Each front axle of a tracked robot needs an outer bearing beside its wheel, inside the loop of the belt. This part carries that bearing's housing from the frame. Four a year.

Datum: the axle's axis and the part's inner face; x runs rearward, z up.

- The housing has a 59.97 mm pilot and four M4 threads on a 70 mm circle, at 45°.
- Two frame members end at the inner face, at x 148, z ±31. Each takes an M8 screw.
- Two 5 mm dowels at x 128, z ±31 set the part's position; their spacing may vary slightly.
- The tyre's valve ends 51 mm from the axle and 5 mm inside the inner face. It points outward, leaning 50° away from the axle, and a pump must reach it.
- The belt's guides run 93 mm above and below the axle.
- Radial bearing load up to 1.9 kN, from any direction.
- Dry dust, shocks.

A flat part does the whole job, so I laser-cut it from 5 mm 6061-T6. It is 95 mm wide, round about the axle, and ends at x 163, just past the frame screws.

If the full 1.9 kN acts upright and the dowels take none of it, the worst section is at the frame screws: 1,900 N × 148 mm / 5,690 mm³ = 49 MPa, which is low for this alloy.

The laser alone isn't accurate enough for a bearing. The 60 mm housing seat and the dowel holes are therefore finished in one set-up on the mill, which fixes their distance. One dowel gets a round hole and the other a short upright slot, so that small differences in spacing can't jam the plate.

A window from x 40 to 114, 22 mm high, lets the pump through to the valve. The M8 holes are 9 mm, so the dowels alone set the position.

CAD program (build123d, mm):

```python
"""Side plate, drawn flat: y is the brief's z (up), and z runs outward from the inner face."""

import math
from build123d import *

PLATE = 5
AXLE_X = 270
CROSS = 30
CROSS_X = 122
CROSS_DZ = 31
RAIL_HALF = CROSS_X + CROSS / 2
BULKHEAD_T, BULKHEAD_DOWEL = 10, (5, 16)
SLIP = 0.03
HOUSING_D = 80
HOUSING_PILOT = 60
HOUSING_PCD = 70
PLATE_W, PLATE_L, PLATE_CORNER, WINDOW = 95, 165, 8, (33, 114, 22)
THREAD = {2.5: (0.45, 2.9, 2, 5, 2), 3: (0.5, 3.4, 2.5, 5.5, 2.4), 4: (0.7, 4.5, 3, 7, 3.2),
          5: (0.8, 5.5, 4, 8, 4.7), 6: (1, 6.6, 5, 10, 5.2), 8: (1.25, 9, 6, 13, 6.8)}
CLEAR = {d: sizes[1] for d, sizes in THREAD.items()}
CUT = Mode.SUBTRACT


def circle_of(d, count, start=0):
    """Points on a bolt circle."""
    turns = [math.radians(start + 360 * k / count) for k in range(count)]
    return [(d / 2 * math.cos(a), d / 2 * math.sin(a)) for a in turns]


def holes(d, points):
    """Round holes in the open sketch."""
    with Locations(*points):
        Circle(d / 2, mode=CUT)


def both(width, middle=0):
    return middle - width / 2, middle + width / 2


def plate_blank(length, window):
    """A plate that is round about its axle, with a long window."""
    with BuildSketch() as sketch:
        Circle(PLATE_W / 2)
        Rectangle(length, PLATE_W, align=(Align.MIN, Align.CENTER))
        chamfer(sketch.vertices().group_by(Axis.X)[-1], PLATE_CORNER if length == PLATE_L else 2)
        with Locations(((window[0] + window[1]) / 2, 0)):
            RectangleRounded(window[1] - window[0], window[2], 6, mode=CUT)
    return sketch.sketch


def housing_holes(x=0, z=0):
    holes(HOUSING_PILOT, [(x, z)])
    holes(CLEAR[4], [(x + a, z + b) for a, b in circle_of(HOUSING_PCD, 4, 45)])


BULKHEAD_X = RAIL_HALF + BULKHEAD_T / 2


def dowel_holes(x, z=0):
    """A hole and a short slot, for the two dowels in a bulkhead's edge."""
    holes(BULKHEAD_DOWEL[0], [(x, z - CROSS_DZ)])
    with Locations((x, z + CROSS_DZ)):
        SlotCenterToCenter(1, BULKHEAD_DOWEL[0] + SLIP, rotation=90, mode=CUT)


def side_plate_blank():
    member = AXLE_X - CROSS_X
    with BuildSketch() as sketch:
        add(plate_blank(member + CROSS / 2, (HOUSING_D / 2, *WINDOW[1:])))
        holes(CLEAR[8], [(member, z) for z in both(2 * CROSS_DZ)])
        dowel_holes(AXLE_X - BULKHEAD_X)
        holes(CLEAR[4], [(member, 0)])
    return sketch.sketch


with BuildPart() as plate:
    with BuildSketch():
        add(side_plate_blank())
        housing_holes()
    extrude(amount=PLATE)

result = plate.part
```
